Closes the far end of a linear stage and carries the free end of its ball screw. Datum: the body's end face, the stage's mid-plane and its base.

- Body outline: 120 mm wide up to 10 mm high, 119 mm up to 37.5 mm, then 95 mm wide up to 56 mm. The body stands on a machine plate that this part must not touch.
- M5 threads in the body: 46.5 mm either side at 6.5 mm high, 55 mm either side at 30.5 mm.
- Hollow of the body, round the screw: floor 60 mm wide at 8 mm high, walls 79 mm apart from 17 to 48.5 mm high, mouth 66 mm wide from 52 mm to the top.
- Screw axis 30 mm high; its true place may be 0.2 mm off.
- Bearing 6000 (26 × 8 mm), from 5 mm inside the face to 3 mm outside. It must be free to slide.
- Polyurethane stop sleeve, 28 mm outside, 19 mm bore, from 8 to 35 mm inside. In a crash it is pushed with about 7,000 N.
- A 26 × 4 mm rubber sealing cap closes the bearing bore.
- A cover strip ends on top at 56 mm, held by two M3 screws 7.5 mm out, 35.5 mm either side.
- 1,200 a year.

The bearing has to sit where the screw really is, so I leave out dowels. The four 5.5 mm holes let the plate float 0.25 mm until the screw has centred it. For the same reason its foot stands 0.5 mm above the base and its sides 0.5 mm inside the bands along the body's foot.

It is milled from 6061-T6 bar: a 13 mm plate with a 42 mm boss reaching 12 mm into the body. The boss holds the sleeve in a seat 4 mm deep. The seat's rim is 27.2 mm and bites into the 28 mm sleeve, which swells again in a 27.8 mm groove behind.

A 2 mm lip separates sleeve and bearing. At 7,000 N it shears at 7,000 / (π × 26 × 2) = 43 MPa. The 26 mm bore runs in from outside and leaves the bearing 1 mm before the lip. The upper counterbores open to the sides, as the screws lie close to the edge.

CAD program (CadQuery, mm):

```python
"""End cap."""

import math
import cadquery as cq

STROKE = 200
OVERTRAVEL = 5  # at each end, up to the bumpers
TRAVEL = STROKE / 2 + OVERTRAVEL
AXIS_Z = 30
PITCH = {3: 0.5, 4: 0.7, 5: 0.8, 6: 1}  # ISO 261 coarse
CLEARANCE = {3: 3.4, 4: 4.5, 5: 5.5}  # ISO 273 medium
LEAD_IN = 0.5
BODY_L, BODY_W = 410, 120
LEDGE_Z = 37.5
TOP_W, TOP_Z = 95, 56
BAND_STEP = 0.5
END_SCREWS = [(s * y, z) for s in (-1, 1) for y, z in ((46.5, 6.5), (55, 30.5))]
SLIDER_L = 110
NUT_FLANGE_T = 10
PLATE_T, PLATE_EDGE = 13, 1
PLATE_LIFT = 0.5  # the plate floats 0.25 on its screws until the ball screw has centred it, and so stands back from feet and datum bands
END_BORE_D, END_BORE_DEEP = 9.5, 6  # for ISO 4762 M5
BOSS_D, LIP_D, LIP_T = 42, 22, 2
BUMPER_L = 27
BUMPER_IN = 4
BUMPER_SEAT_D, BUMPER_GROOVE_D, BUMPER_GROOVE_W = 27.2, 27.8, 2.5  # the seat's rim bites into it, and it swells again behind
BLOCK_BOSS = BODY_L / 2 - TRAVEL - SLIDER_L / 2 - (BUMPER_L - BUMPER_IN)
CAP_BOSS = BLOCK_BOSS - NUT_FLANGE_T
FLOAT_D = 26
CLAMP_X, CLAMP_SCREW_Y = 7.5, 35.5
CLAMP_THREAD = 8


def both_sides(half):
    """The corners of one half, followed by their mirror images."""
    return half + [(-y, z) for y, z in reversed(half)]


def drill_depth(size, thread):
    return thread + 3 * PITCH[size]


def plate_corners():
    side, top = BODY_W / 2 - BAND_STEP, TOP_W / 2
    return both_sides([(side, PLATE_LIFT), (side, LEDGE_Z), (top, LEDGE_Z), (top, TOP_Z - PLATE_EDGE), (top - PLATE_EDGE, TOP_Z)])


def bore_profile(boss, bore):
    """Half the section of the bumper's seat, the lip and the bearing bore, as (x, radius)."""
    seat_r, groove_r = BUMPER_SEAT_D / 2, BUMPER_GROOVE_D / 2
    floor = BUMPER_IN - boss
    return [
        (-boss, 0),
        (-boss, seat_r + LEAD_IN),
        (-boss + LEAD_IN, seat_r),
        (floor - BUMPER_GROOVE_W, seat_r),
        (floor - BUMPER_GROOVE_W, groove_r),
        (floor, groove_r),
        (floor, LIP_D / 2),
        (floor + LIP_T, LIP_D / 2),
        (floor + LIP_T, bore / 2),
        (PLATE_T, bore / 2),
        (PLATE_T, 0),
    ]


def end_plate(boss, bore):
    """What the end cap shares with the drive block at the stage's other end: the plate, a boss with the bumper's seat, and a bearing bore behind a lip."""
    plate = (
        cq.Workplane("YZ")
        .polyline(plate_corners())
        .close()
        .extrude(PLATE_T)
        .edges("|X")
        .edges("<Y or >Y")
        .fillet(0.5)
    )
    boss_body = (
        cq.Workplane("YZ", origin=(0, 0, AXIS_Z))
        .circle(BOSS_D / 2)
        .extrude(-boss)
        .faces("<X")
        .edges()
        .chamfer(LEAD_IN)
    )
    bores = (
        cq.Workplane("XZ", origin=(0, 0, AXIS_Z))
        .polyline(bore_profile(boss, bore))
        .close()
        .revolve(360, (0, 0), (1, 0))
    )
    outside = cq.Workplane("YZ", origin=(PLATE_T, 0, 0))
    top = cq.Workplane("XY", origin=(CLAMP_X, 0, TOP_Z))
    return (
        plate.union(boss_body)
        .cut(bores)
        .copyWorkplane(outside)
        .pushPoints(END_SCREWS)
        .cboreHole(CLEARANCE[5], END_BORE_D, END_BORE_DEEP)
        # the upper counterbores open to the sides
        .copyWorkplane(outside)
        .pushPoints([(y + math.copysign(END_BORE_D / 2, y), z) for y, z in END_SCREWS[1::2]])
        .rect(END_BORE_D, END_BORE_D)
        .cutBlind(-END_BORE_DEEP)
        .copyWorkplane(top)
        .pushPoints([(0, s * CLAMP_SCREW_Y) for s in (-1, 1)])
        .cboreHole(3 - PITCH[3], 3, CLAMP_THREAD, drill_depth(3, CLAMP_THREAD))
    )


result = (
    end_plate(CAP_BOSS, FLOAT_D)
    .faces(">X")
    .edges(cq.selectors.RadiusNthSelector(-1))
    .chamfer(LEAD_IN)
)
```
